Two halves clamp a 0.04 mm shim to form a slot die that lays solvent ink 300 mm wide, even within 5%, from 0.1 mm above a sheet; this is the front half, 60 a year, split from the other and washed after each run. From the middle of its lip on the parting face, the rear half is 334 x 70 mm, with M6 threads at z 60, six at 50.5 mm pitch, and at x ±159, z 17 and 52, and 5 mm dowels at x ±143, z 60; the shim seals beyond x ±150. An inlet block feeds ink at 3 bar through the front at z 39, held by M4 screws 18 mm apart, a 1/4-28 bleed fitting enters the top 15 mm forward, two hangers lie across the top, and this half may hold 4.5 mL of ink.

Flow through a slot goes with the cube of its height, so 5% of flow is only 0.04 x 0.05 / 3 = 0.0007 mm, and still only 0.0013 mm with the 0.08 mm shim asked for below. The half is therefore milled from solvent-proof 316L, ground, and lapped on its parting face.

A manifold spreads the ink. Its floor is level at z 31, so the slot is equally long across the width, except in the corners' 2 mm radii. Its roof rises from z 35.5 at the ends to 40.5 in the middle and leads air to a small dome, where the bleed starts. At 1.5 mm deep it holds 2,100 mm² x 1.5 = 3.2 mL; twice the depth would exceed 4.5 mL.

Ink at 3 bar parts the halves with about 0.3 x 2,100 + 0.15 x 9,300 = 2,000 N, which ten M6 screws take. With a 0.04 mm shim the slot would miss its 5% all the same. In the middle nothing holds the lip below the screws at z 60, so each 22 mm half bends from about z 55 as a cantilever, under 0.3 x 9.5 + 0.15 x 31 = 7.5 N per mm of width. That moves each lip by about 0.0008 mm and opens the slot, averaged over its length, by about 0.001 mm, while the end screws hold the ends: the middle would pass 3 x 0.001 / 0.04 = 8% more ink. The shim's designer is therefore asked for 0.08 mm in place of 0.04 mm. At 3 bar the middle then passes 3 x 0.001 / 0.08 = 4% more, and the pressure that the ink loses along the manifold adds less than 1%. That leaves almost nothing for errors of the lapped faces and the shim, so at a full 3 bar the slot may still miss its 5%. But the same flow then needs only an eighth of the pressure, which bends the lips only an eighth as far: the middle passes 0.5% more, and 5 - 0.5 - 1 = 3.5% is left for those errors, or 0.08 x 0.035 / 3 = 0.0009 mm. This half fits either shim unchanged. The lip is a 0.5 mm land under a 45 degree nose. Ears at both ends start 5 mm behind the parting face, so the halves can be prised apart there and not at the lip.

CAD program (CadQuery, mm):

```python
"""Die front. The manifold's floor is level, so the slot is equally long everywhere; its roof leads air to a dome, where the bleed begins."""

import cadquery as cq

SIDES = (-1, 1)
PITCH = {4: 0.7}
CLEARANCE = {6: 6.6}
COUNTERBORE = {6: 11}
INK_PORT = 6.35
INK_PORT_DEPTH = 6
SLIP = 0.02
FACE_Y = -41
DIE_L = 334
DIE_EARS = 346
DIE_H = 70
DIE_HALF = 22
NOSE, LIP_LAND, EAR_H, PRY_GAP, COAT_W = 10, 0.5, 16, 5, 300
SLOT_Y = FACE_Y + DIE_HALF
DIE_SCREW_PITCH, DIE_SCREW_H, DIE_END_SCREW, DIE_END_SCREW_HS = 50.5, 60, 159, (17, 52)
FEED_H = 39
SLOT_LAND, MANIFOLD_EAVES, MANIFOLD_RIDGE, MANIFOLD_DEEP, MANIFOLD_R = 31, 35.5, 40.5, 1.5, 2
DIE_DOWEL_X, DIE_DOWEL_D, DIE_DOWEL_L = 143, 5, 16
FEED_T = 15
FEED_HOLES = 18
BLEED_Y = -34
FEED_BORE = 2.5
BLEED_BORE = 3
DOME_W, VENT_H = 4, 46  # the manifold's highest point, over the feed


def row(middle, pitch, count):
    return [middle + pitch * (k - (count - 1) / 2) for k in range(count)]


DIE_PATTERN = [
    *((x, DIE_SCREW_H) for x in row(0, DIE_SCREW_PITCH, 6)),
    *((s * DIE_END_SCREW, h) for s in SIDES for h in DIE_END_SCREW_HS),
]
DIE_SCREW_D, DIE_SCREW_SEAT = 6, 6.5
FEED_SCREW_D, FEED_SCREW_L, FEED_SCREW_SEAT = 4, 16, 4.5

lapped_face = cq.Workplane("XZ")
outer_face = cq.Workplane("XZ", origin=(0, -DIE_HALF, 0))
top_face = cq.Workplane("XY", origin=(0, BLEED_Y - SLOT_Y, DIE_H))

# The blank, with its lapped face on y = 0
half = (
    cq.Workplane("YZ")
    .polyline([
        (0, 0),
        (-LIP_LAND, 0),
        (-(LIP_LAND + NOSE), NOSE),
        (-DIE_HALF, NOSE),
        (-DIE_HALF, DIE_H),
        (0, DIE_H),
    ])
    .close()
    .extrude(DIE_L / 2, both=True)
)

# ears to prise the halves apart
ears = (
    cq.Workplane("XY")
    .box(DIE_EARS, DIE_HALF - PRY_GAP, EAR_H, centered=(True, False, False))
    .translate((0, -DIE_HALF, DIE_H - EAR_H))
)
half = half.union(ears)

# dowels
half = (
    half.copyWorkplane(lapped_face)
    .pushPoints([(s * DIE_DOWEL_X, DIE_SCREW_H) for s in SIDES])
    .circle((DIE_DOWEL_D + SLIP) / 2)
    .cutBlind(DIE_DOWEL_L / 2 + 3)
)

# manifold and dome
manifold_outline = (
    cq.Sketch()
    .polygon([
        (COAT_W / 2, SLOT_LAND),
        (COAT_W / 2, MANIFOLD_EAVES),
        (0, MANIFOLD_RIDGE),
        (-COAT_W / 2, MANIFOLD_EAVES),
        (-COAT_W / 2, SLOT_LAND),
        (COAT_W / 2, SLOT_LAND),
    ])
    .vertices()
    .fillet(MANIFOLD_R)
)
manifold = cq.Workplane("XZ").placeSketch(manifold_outline).extrude(MANIFOLD_DEEP)
dome = (
    cq.Workplane("XZ")
    .center(0, (FEED_H + VENT_H) / 2)
    .slot2D(VENT_H - FEED_H + DOME_W, DOME_W, 90)
    .extrude(MANIFOLD_DEEP)
)
half = half.cut(manifold).cut(dome)

half = (
    half.copyWorkplane(lapped_face)
    .pushPoints([(0, FEED_H)])
    .circle(FEED_BORE / 2)
    .cutBlind(DIE_HALF)  # feed
    .copyWorkplane(lapped_face)
    .pushPoints([(0, VENT_H)])
    .circle(FEED_BORE / 2)
    .cutBlind(SLOT_Y - BLEED_Y)  # from the dome to the bleed
    .copyWorkplane(top_face)
    .pushPoints([(0, 0)])
    .cboreHole(BLEED_BORE, INK_PORT, INK_PORT_DEPTH, depth=DIE_H - VENT_H + 2)  # bleed, 1/4-28 flat bottom
)

# die screws
half = (
    half.copyWorkplane(outer_face)
    .pushPoints(DIE_PATTERN)
    .cboreHole(CLEARANCE[DIE_SCREW_D], COUNTERBORE[DIE_SCREW_D], DIE_SCREW_SEAT)
)

# Threads for the inlet block screws, three pitches past the screws' tips
half = (
    half.copyWorkplane(outer_face)
    .pushPoints([(s * FEED_HOLES / 2, FEED_H) for s in SIDES])
    .hole(FEED_SCREW_D, FEED_SCREW_L + 3 * PITCH[FEED_SCREW_D] - (FEED_T - FEED_SCREW_SEAT))
)

result = half
```
